Middle section of a mini servo's case, 50,000 a year. It carries motor, gear pin, lower output bearing and angle sensor. Datum: pin axis, x towards the output; heights from the servo's underside.

- Covers meet it at heights 6.4 and 18.2, outline 27 x 12.5 mm. The lower has a rebate 26.2 x 11.7, 0.6 deep; the upper is hollow, 25.2 x 10.7, with a 2.7 mm post round each screw.
- Four 1.2 mm screws pass at (±11.9, ±4.55).
- Motor: x -6.3, 10 mm can, face at 17.9, boss 4 x 0.6, 1.2 mm hole 3.4 mm outboard; 2.6 mN m.
- Pin: 1.22 mm, from 15 up, 30 N sideways. A gear turns on it from 18.8.
- Bearing: x 6.75, 5 x 2 mm, top at 18.6, 50 N.
- Sensor: x 6.75, 8 mm square with corners of 1 mm radius, 3 high, top at 14.6, fitted last from below.
- Lead grommet: 5 x 2.4 mm soft waist, output end, above 6.4.
- Damp air; motor can at 110 C.

The gear centres must hold in damp air beside a hot motor, so this is moulded in PBT-GF30, which hardly swells and bears 130 C.

One deck, 1.2 mm thick, holds all three axes, so a single moulding sets their distances. The pin sits 3.75 mm deep. Its seat and the bearing's each have three crush ribs that take up the tolerance. A 2.4 mm collar round the pin gives the first gear a thrust face at 18.75.

The motor stands in a sleeve, centred by its boss. A 1.18 mm peg enters the hole in its face and takes 2.6 / 3.4 = 0.8 N.

Ribs key the sensor, and two arms snap under it. They are 5.9 mm long and 0.74 thick with 0.3 mm barbs, so they strain by 1.5 x 0.74 x 0.3 / 5.9² = 1%. Windows through the deck let the mould form the catches without slides.

A tongue 0.6 mm high enters the lower cover. The grommet's notch opens downward, so the lead drops in already soldered.

CAD program (CadQuery, mm):

```python
"""Middle case."""

import math
import cadquery as cq

LENGTH = 27
WIDTH = 12.5
CORNER_R = 0.8
LOW_SEAM = 6.4
HIGH_SEAM = 18.2
DRAFT = 0.6
SEAM_BREAK = 0.1
OUTPUT_X, PIN_X = 6.75, 0
WALL = 0.9
INSIDE_R = 0.3
LOCATING_PLAY = 0.1
LEAD_IN = 0.2
ROOM = (LENGTH - 2 * WALL, WIDTH - 2 * WALL)
TONGUE_THICK, TONGUE_HIGH, TONGUE_TAPER = 0.4, 0.6, 5
DECK_UNDER, DECK_TOP = 17.4, 18.6
SCREW_PLACES = [(sx * 11.9, sy * 4.55) for sx in (1, -1) for sy in (1, -1)]
SCREW_CLEAR_D = 1.3
POST_R = 1.35
RIB = 0.8
SEAT_GRIP, SEAT_PLAY, SEAT_WALL = 0.01, 0.02, 0.7  # pin and lower bearing are tight in the deck; the peg has play in the motor's hole
CRUSH_RIBS, CRUSH_RIB_R, CRUSH = 3, 0.25, 0.03  # the ribs take up the seats' tolerance; the bores carry the load
MOTOR_SLEEVE_END, PINS_MEET = 11, 12
GATE_PAD_X, GATE_PAD_D = -11.6, 1.4
MODULE = 0.3  # the finest hob, for all four stages
MOTOR_TEETH = 7
WHEEL_TEETH = 35
MOTOR_X = PIN_X - MODULE * (MOTOR_TEETH + WHEEL_TEETH) / 2
WHEEL_FACE = {1: 0.6, 2: 0.8, 3: 1.3}
WHEEL_GAP = {1: 0.45, 2: 0.5, 3: 0.3}  # above each wheel; 0.15 or more is left with all floats and tilts taken up
CASE_GAP = 0.2
GREASE_GAP = 0.05
WHEEL_Z = {n: DECK_TOP + CASE_GAP + sum(WHEEL_FACE[k] + WHEEL_GAP[k] for k in range(1, n)) for n in WHEEL_FACE}
PIN_COLLAR_D, PIN_COLLAR_TOP = 2.4, WHEEL_Z[1] - GREASE_GAP
PINION_BORE, RUNNING_PLAY = {1: 1.25, 2: 1.6, 3: 1.25}, 0.03
PIN_D = PINION_BORE[1] - RUNNING_PLAY
PIN_Z = 15
CHAMFER = 0.15
UPPER_BEARING, LOWER_BEARING = (5, 8, 2), (1.5, 5, 2)  # bore, outside, width: MR85 and 691X, for 100 N and 50 N at stall
RING_WALL = {UPPER_BEARING: 0.4, LOWER_BEARING: 0.5}
MOTOR_D = 10
MOTOR_Z = 17.9
GLUE_GAP = 0.1
MOTOR_BOSS_D = 4
MOTOR_KEY_X, MOTOR_KEY_D, MOTOR_PEG_LENGTH = -3.4, 1.2, 0.8  # one hole in the motor's face, for a peg that clocks it and takes its torque
POT_SIZE = 8
POT_HIGH = 3
POT_TOP = 14.6
POT_ARM_WIDTH, POT_ARM_SLOT, POT_BARB, POT_BARB_LAND, POT_BARB_RAMP, POT_WINDOW = 2, 1, 0.3, 0.1, 25, 0.75
NOTCH_WIDTH = 4.8
NOTCH_HIGH = 2.2
GROMMET_X = (LENGTH - WALL) / 2


def level(z, x=0):
    return cq.Workplane("XY", origin=(x, 0, z))


def lean(height):
    """How far a drafted wall moves in over a height."""
    return height * math.tan(math.radians(DRAFT))


def drafted(radius, height):
    """Lower radius, upper radius and height of a cone that narrows to that radius at its top."""
    return radius + lean(height), radius, height


def cone(start_r, end_r, height, start, way=1):
    """A cone that goes up from its start, or down if way is -1."""
    return cq.Solid.makeCone(start_r, end_r, height, cq.Vector(*start), cq.Vector(0, 0, way))


def rounded(length, width, radius):
    return cq.Sketch().rect(length, width).vertices().fillet(radius)


def room(mouth, end, post_r, short=0):
    """The hollow of a case part between two heights, so much short at the lead's end. It leaves a screw post in each corner, and all its corners are round."""
    outline = (
        cq.Sketch()
        .push([(-short / 2, 0)])
        .rect(ROOM[0] - short, ROOM[1])
        .reset()
        .push(SCREW_PLACES)
        .circle(post_r, mode="s")
        .reset()
        .clean()
        .vertices()
        .fillet(INSIDE_R + LEAD_IN)
    )
    hollow = level(mouth).placeSketch(outline).extrude(end - mouth, taper=DRAFT)
    return hollow.faces(">Z" if end > mouth else "<Z").edges().fillet(INSIDE_R)


def ribbed_seat(d):
    """Section of a seat for a pin or bearing of that diameter."""
    return (
        cq.Sketch()
        .circle((d - SEAT_GRIP) / 2)
        .parray(d / 2 - CRUSH + CRUSH_RIB_R, 0, 360, CRUSH_RIBS)
        .circle(CRUSH_RIB_R, mode="s")
        .reset()
    )


def barb_windows():
    """The way from each of the potentiometer's barbs up through the deck, which lets the mould form its catch."""
    barb_top, arm_face = POT_TOP - POT_HIGH - LOCATING_PLAY, POT_SIZE / 2 + CRUSH
    height = DECK_TOP - barb_top
    x = arm_face - POT_WINDOW / 2
    return (
        level(DECK_TOP, OUTPUT_X)
        .pushPoints([(-x, 0), (x, 0)])
        .rect(POT_WINDOW + 2 * lean(height), POT_ARM_WIDTH + LEAD_IN + 2 * lean(height))
        .extrude(-height, taper=DRAFT)
    )


rim, seat_r, pocket_r = LOW_SEAM - TONGUE_HIGH, LOWER_BEARING[1] / 2, (MOTOR_D + GLUE_GAP) / 2
barb_top, arm_face = POT_TOP - POT_HIGH - LOCATING_PLAY, POT_SIZE / 2 + CRUSH
rib_end = barb_top - POT_BARB_LAND - (POT_BARB + CRUSH) / math.tan(math.radians(POT_BARB_RAMP))
pot_half = POT_SIZE / 2 - CRUSH - lean(DECK_UNDER - POT_TOP)
in_wall = [size + 2 * TONGUE_THICK for size in ROOM]

case = (
    level(LOW_SEAM)
    .placeSketch(rounded(LENGTH, WIDTH, CORNER_R))
    .extrude(HIGH_SEAM - LOW_SEAM, taper=DRAFT)
    .faces("<Z")
    .edges()
    .chamfer(SEAM_BREAK)
)

# The deck rises into the top cover, and a tongue goes down into the bottom cover
deck = (
    cq.Sketch()
    .rect(*(size - 2 * LOCATING_PLAY for size in ROOM))
    .push(SCREW_PLACES)
    .circle(POST_R + 2 * LEAD_IN, mode="s")
    .reset()
    .clean()
)
case = case.union(level(HIGH_SEAM).placeSketch(deck).extrude(DECK_TOP - HIGH_SEAM, taper=TONGUE_TAPER))
case = case.union(
    level(LOW_SEAM)
    .placeSketch(rounded(*in_wall, CORNER_R - TONGUE_THICK))
    .extrude(-TONGUE_HIGH, taper=TONGUE_TAPER)
)

# Bay and screw posts
case = case.cut(room(rim, DECK_UNDER, POST_R))

# Motor sleeve, the seat of its front boss, and the peg that clocks it
sleeve_r, end_x, side_y = pocket_r + WALL, -in_wall[0] / 2, in_wall[1] / 2
flat_x = MOTOR_X + math.sqrt(sleeve_r**2 - side_y**2)
case = case.union(
    level(DECK_UNDER)
    .moveTo(end_x, -side_y)
    .lineTo(flat_x, -side_y)
    .threePointArc((MOTOR_X + sleeve_r, 0), (flat_x, side_y))
    .lineTo(end_x, side_y)
    .close()
    .extrude(MOTOR_SLEEVE_END - DECK_UNDER, taper=DRAFT)
)
sleeve_mouth = (MOTOR_X, 0, MOTOR_SLEEVE_END)
case = (
    case.cut(cone(*drafted(pocket_r, MOTOR_Z - MOTOR_SLEEVE_END), sleeve_mouth))
    .cut(cone(pocket_r + 2 * LEAD_IN, pocket_r, 2 * LEAD_IN, sleeve_mouth))
    .cut(
        level(MOTOR_SLEEVE_END, MOTOR_X)
        .circle((MOTOR_BOSS_D + SEAT_GRIP) / 2)
        .extrude(DECK_TOP - MOTOR_SLEEVE_END)
    )
)
case = case.union(
    level(MOTOR_Z, MOTOR_X + MOTOR_KEY_X)
    .circle((MOTOR_KEY_D - SEAT_PLAY) / 2)
    .extrude(-MOTOR_PEG_LENGTH)
    .faces("<Z")
    .edges()
    .chamfer(LEAD_IN)
)

# Six ribs grip and key the potentiometer
slot_half = POT_ARM_WIDTH / 2 + POT_ARM_SLOT
rib_y = (pot_half + side_y) / 2
case = case.union(
    level(DECK_UNDER, OUTPUT_X)
    .rarray(2 * pot_half + RIB, side_y + slot_half, 2, 2)
    .rect(RIB, side_y - slot_half)
    .extrude(rib_end - DECK_UNDER, taper=DRAFT)
)
case = case.union(
    level(DECK_UNDER, OUTPUT_X)
    .pushPoints([(0, -rib_y), (0, rib_y)])
    .rect(RIB, side_y - pot_half)
    .extrude(rib_end - DECK_UNDER, taper=DRAFT)
)
case = case.cut(
    level(rib_end, OUTPUT_X)
    .rect(2 * (pot_half + 2 * LEAD_IN), 2 * (pot_half + 2 * LEAD_IN))
    .extrude(4 * LEAD_IN, taper=POT_BARB_RAMP)
)

# Two free arms snap in under it
crest, back = POT_SIZE / 2 - POT_BARB, arm_face + RIB
arm = [(arm_face, DECK_UNDER), (arm_face, barb_top), (crest, barb_top), (crest, barb_top - POT_BARB_LAND), (arm_face, rib_end),
       (back - lean(DECK_UNDER - rib_end), rib_end), (back, DECK_UNDER)]
for side in (1, -1):
    case = case.union(
        cq.Workplane("XZ")
        .polyline([(OUTPUT_X + side * x, z) for x, z in arm])
        .close()
        .extrude(POT_ARM_WIDTH / 2, both=True)
    )

# Lower bearing seat
case = case.union(level(DECK_UNDER, OUTPUT_X).circle(seat_r + SEAT_WALL).extrude(POT_TOP - DECK_UNDER))
case = (
    case.cut(barb_windows())
    .cut(level(DECK_TOP, OUTPUT_X).placeSketch(ribbed_seat(LOWER_BEARING[1])).extrude(-LOWER_BEARING[2]))
    .cut(level(DECK_TOP, OUTPUT_X).circle(seat_r - RING_WALL[LOWER_BEARING]).extrude(POT_TOP - DECK_TOP))
    .cut(cone(seat_r + LEAD_IN, seat_r - 2 * CRUSH, 2 * LEAD_IN, (OUTPUT_X, 0, DECK_TOP), -1))
)

# Gear pin's seat and thrust collar
pin_seat_r = PIN_D / 2 + SEAT_WALL
case = case.union(
    level(DECK_UNDER, PIN_X)
    .moveTo(-WALL, -pin_seat_r)
    .lineTo(0, -pin_seat_r)
    .threePointArc((pin_seat_r, 0), (0, pin_seat_r))
    .lineTo(-WALL, pin_seat_r)
    .close()
    .extrude(PIN_Z - RIB - DECK_UNDER, taper=DRAFT)
)
case = case.union(level(DECK_TOP, PIN_X).circle(PIN_COLLAR_D / 2).extrude(PIN_COLLAR_TOP - DECK_TOP))
case = case.cut(
    cone(PIN_D / 2 + CHAMFER, PIN_D / 2 - 2 * CRUSH, 2 * CHAMFER, (PIN_X, 0, PIN_COLLAR_TOP), -1)
).cut(level(PIN_Z, PIN_X).placeSketch(ribbed_seat(PIN_D)).extrude(PIN_COLLAR_TOP - PIN_Z))

# Gate pad, screw holes and the lead's notch
case = case.union(level(DECK_TOP, GATE_PAD_X).circle(GATE_PAD_D / 2).extrude(PIN_COLLAR_TOP - DECK_TOP))
for x, y in SCREW_PLACES:
    case = case.cut(cone(*drafted(SCREW_CLEAR_D / 2, PINS_MEET - rim), (x, y, rim)))
    case = case.cut(cone(*drafted(SCREW_CLEAR_D / 2, HIGH_SEAM - PINS_MEET), (x, y, HIGH_SEAM), -1))
case = case.cut(
    level(rim, GROMMET_X).box(2 * WALL, NOTCH_WIDTH, NOTCH_HIGH + TONGUE_HIGH, centered=(True, True, False))
)

result = case
```
